- The handle and lifting rod of a wing corkscrew: turned by hand to drive the screw, then raised by two toothed levers. It also opens crown caps on 26 mm mouths.
- Datum: its lower end, on the axis.
- Guide: 11.6 mm bore. With the rod at its lowest, the guide's top is at 73.8 mm.
- Levers: pivots 16.5 mm either side, passing from 20.7 to 55.0 mm up the rod as it sinks. Sectors of 12.5 mm pitch radius and 13.55 mm tip radius, 5.2 mm thick, tooth pitch 7.85 mm. They must mesh at any angle of the handle.
- Raised levers stand 26 mm from the axis at 98 mm.
- Screw: hard steel stub 6.08 mm across and 11 mm long, with a rolled knurl whose crests stand 0.15 mm higher, and a groove 5.2 mm across and 1.2 mm wide at its foot; 7.5 mm shoulder.
- 400 N pull, 800 N overload; 1.5 N m.
- Wine, damp, bright look; 200,000 a year.

Because the levers must mesh at every handle angle, the rack is a stack of plain rings, and the whole rod can be one chromed zinc die casting. Six rings and the top of the boss cover the travel.

The core is 5.4 mm, which clears the tooth tips by 0.25 mm. It carries 800 N at 35 MPa and 1.5 N m at 49 MPa. The ring flanks are crowned so that they roll on the teeth and leave the die.

The screw's stub is pressed into a drilled 6 mm socket, where its knurl takes the torque, and the boss's end is staked into the stub's groove. That ring of zinc bears on 7.0 mm², 114 MPa at 800 N.

The loop is 45.6 mm wide, which clears the raised levers by about 3 mm and asks 33 N a side for the torque. A thin lip in its opening hooks under caps. A rounded dish in the back thins the neck from 11.2 to 7.8 mm, against porosity.

CAD program (CadQuery, mm):

```python
"""Spindle. As staked onto the worm."""

from math import asin, cos, pi, radians, sin, sqrt, tan
import cadquery as cq

MODULE = 2.5
PITCH = pi * MODULE
SPINDLE_D, CORE_D = 11.2, 5.4
TOP_RING, RING_T, RIM_FILLET, ROOT_FILLET = 60, 3.2, 0.4, 0.4
RING_DRAFT, CROWN_D, CROWN_R = 4, 7.3, 8  # a ring's flanks are nearly flat out to this diameter, and crowned from there
RINGS = 6
NECK_FOOT, NECK_TOP, NECK_STEP, NECK_FILLET = 66.2, 79, 0.3, 0.7
YOKE = [(80, 5.8, 5.1), (81, 7, 4.6), (82, 8.4, 3.9), (83, 9.3, 3.3), (84.4, 9.6, 2.3)]  # flare into the loop: height, half width, half thickness
DISH_Z, DISH_L, DISH_R, DISH_DEEP, DISH_FILLET = 75.5, 16, 4, 3.4, 0.6
SOCKET_D, SOCKET_L, DRILL_POINT = 6, 11.5, 118  # drilled for the worm's stub
STAKE_D, STAKE_W, STAKE_DEEP = 8.7, 1, 0.75  # ring punched into the boss's end, which fills the stub's groove
LOOP_Z = 98  # middle of the opening
LOOP = [(-90, 12.4, 17.8, 6.6), (-75, 12.4, 18, 6.6), (-60, 12.5, 18.5, 6.4), (-45, 12.8, 19.4, 6.1),
        (-30, 13.1, 20.5, 5.8), (-15, 13.5, 21.7, 5.6), (0, 13.9, 22.8, 5.4), (15, 14.2, 22.4, 5.2),
        (30, 13.7, 19.7, 4.9), (45, 12.8, 17.4, 4.6), (60, 12, 15.9, 4.3), (75, 11.5, 15.2, 4.1), (90, 11.4, 15, 4)]
LIP_Z, LIP_H, LIP_W = 88.6, 4, 22  # hooks under the crown cap of a 26 mm mouth
LIP_T = (1, 2.6)  # at its edge and root
WORM_D = 7.5
ANCHOR_D, ANCHOR_W = 5.2, 1.2  # groove at the stub's foot that takes the pull
DRAFT = 2  # of the loop


def slope(angle):
    return tan(radians(angle))


def bar_section(width, depth, radius):
    """A rounded rectangle whose sides are drafted from the parting, y = 0."""
    x, y = width / 2, depth / 2
    edge = x - y * slope(DRAFT)
    points = [(x, 0), (edge, y), (-edge, y), (-x, 0), (-edge, -y), (edge, -y), (x, 0)]
    section = cq.Sketch().polygon(points).vertices(">Y or <Y").fillet(radius)
    return section.reset().faces().val().outerWire()


def handle_loop():
    """The handle with its cap lip. Its loft runs one row past the middle at each end, so that the halves meet smoothly."""
    rows = [(-105, *LOOP[1][1:]), *LOOP, (105, *LOOP[-2][1:])]
    sections = []
    for angle, inner, outer, thick in rows:
        place = cq.Location((0, 0, LOOP_Z), (0, 1, 0), -angle) * cq.Location(((inner + outer) / 2, 0, 0))
        section = bar_section(outer - inner, thick, 0.42 * min(outer - inner, thick))
        sections.append(section.moved(place))
    side = cq.Workplane("XY", origin=(0, 0, LOOP_Z)).box(50, 50, 50, centered=(False, True, True))
    loop = cq.Workplane(obj=cq.Solid.makeLoft(sections)).intersect(side).mirror("YZ", union=True)

    edge, root = LIP_T[0] / 2, LIP_T[1] / 2
    lip = (
        cq.Workplane("YZ", origin=(-LIP_W / 2, 0, 0))
        .polyline([(-root, LIP_Z - LIP_H), (root, LIP_Z - LIP_H), (edge, LIP_Z), (-edge, LIP_Z)])
        .close()
        .extrude(LIP_W)
        .edges("|X and >Z")
        .fillet(0.3)
    )
    return loop.union(lip)


def ring_flank(r):
    """Half the thickness of a ring at radius r."""
    past, draft = r - CROWN_D / 2, radians(RING_DRAFT)
    angle = asin(sin(draft) + max(past, 0) / CROWN_R)
    return RING_T / 2 - min(past, 0) * tan(draft) - CROWN_R * (cos(draft) - cos(angle))


def spindle_section():
    """Half of the section of boss, rings and neck, from the axis to the rim."""
    rim, core = SPINDLE_D / 2, CORE_D / 2
    boss_end, neck_foot = (rim, 0.3), (rim, NECK_FOOT + 0.4)
    crown, middle = CROWN_D / 2, (CROWN_D + SPINDLE_D) / 4
    h_core, h_crown, h_middle, h_rim = [ring_flank(r) for r in (core, crown, middle, rim)]

    outline = cq.Workplane("XY").moveTo(0, 0).lineTo(WORM_D / 2, 0).lineTo(*boss_end)
    for k in range(RINGS, -1, -1):
        z = TOP_RING - k * PITCH
        if k < RINGS:  # the lowest is the top of the boss
            outline = (
                outline.lineTo(core, z - h_core)
                .lineTo(crown, z - h_crown)
                .threePointArc((middle, z - h_middle), (rim, z - h_rim))
            )
        outline = (
            outline.lineTo(rim, z + h_rim)
            .threePointArc((middle, z + h_middle), (crown, z + h_crown))
            .lineTo(core, z + h_core)
        )
    outline = (
        outline.lineTo(core, NECK_FOOT)
        .lineTo(*neck_foot)
        .lineTo(rim, NECK_TOP - NECK_STEP)
        .lineTo(rim - NECK_STEP, NECK_TOP)
        .lineTo(0, NECK_TOP)
        .close()
    )

    ring_rims = cq.selectors.BoxSelector((rim - 0.01, 1, -1), (rim + 0.01, NECK_FOOT, 1))
    ends = cq.selectors.NearestToPointSelector((*boss_end, 0)) + cq.selectors.NearestToPointSelector((*neck_foot, 0))
    roots = cq.selectors.BoxSelector((core - 0.01, 1, -1), (core + 0.01, NECK_TOP, 1))
    return (
        cq.Sketch()
        .face(outline.val())
        .vertices(ring_rims)
        .fillet(RIM_FILLET)
        .reset()
        .vertices(ends)
        .fillet(NECK_FILLET)
        .reset()
        .vertices(roots)
        .fillet(ROOT_FILLET)
        .reset()
    )


def spindle_casting():
    """The spindle without the worm's socket."""
    rim = SPINDLE_D / 2
    casting = cq.Workplane("XZ").placeSketch(spindle_section()).revolve(360, (0, 0, 0), (0, 1, 0))

    rows = [(NECK_TOP, rim - NECK_STEP, rim - NECK_STEP), *YOKE]
    ellipses = [
        cq.Wire.makeEllipse(x, y, cq.Vector(0, 0, z), cq.Vector(0, 0, 1), cq.Vector(1, 0, 0)) for z, x, y in rows
    ]
    yoke = cq.Workplane(obj=cq.Solid.makeLoft(ellipses))
    casting = casting.union(yoke).union(handle_loop())

    flat, bend = DISH_L / 2 - DISH_R, DISH_R * sqrt(0.5)
    dish = (
        cq.Workplane("YZ", origin=(0, rim - DISH_DEEP + DISH_R, DISH_Z))
        .moveTo(0, -DISH_L / 2)
        .threePointArc((bend, -flat - bend), (DISH_R, -flat))
        .lineTo(DISH_R, flat)
        .threePointArc((bend, flat + bend), (0, DISH_L / 2))
        .close()
        .revolve(360, (0, 0, 0), (0, 1, 0))
    )
    # the dish's rim stands further out than the edges inside the dish and those of the loop
    dish_rim = cq.selectors.BoxSelector((-DISH_R, 3.4, DISH_Z - DISH_L / 2), (DISH_R, rim + 0.1, DISH_Z + DISH_L / 2))
    return casting.cut(dish).edges(dish_rim).fillet(DISH_FILLET)


def socket():
    """The drilled hole in the boss."""
    r = SOCKET_D / 2
    return (
        cq.Workplane("XZ")
        .polyline([(0, 0), (r, 0), (r, SOCKET_L), (0, SOCKET_L + r / slope(DRILL_POINT / 2))])
        .close()
        .revolve(360, (0, 0, 0), (0, 1, 0))
    )


anchor = cq.Workplane("XY").circle(SOCKET_D / 2).circle(ANCHOR_D / 2).extrude(ANCHOR_W)
stake = (
    cq.Workplane("XZ")
    .polyline([((STAKE_D - STAKE_W) / 2, 0), ((STAKE_D + STAKE_W) / 2, 0), (STAKE_D / 2, STAKE_DEEP)])
    .close()
    .revolve(360, (0, 0, 0), (0, 1, 0))
)

result = spindle_casting().cut(socket()).union(anchor).cut(stake)
```
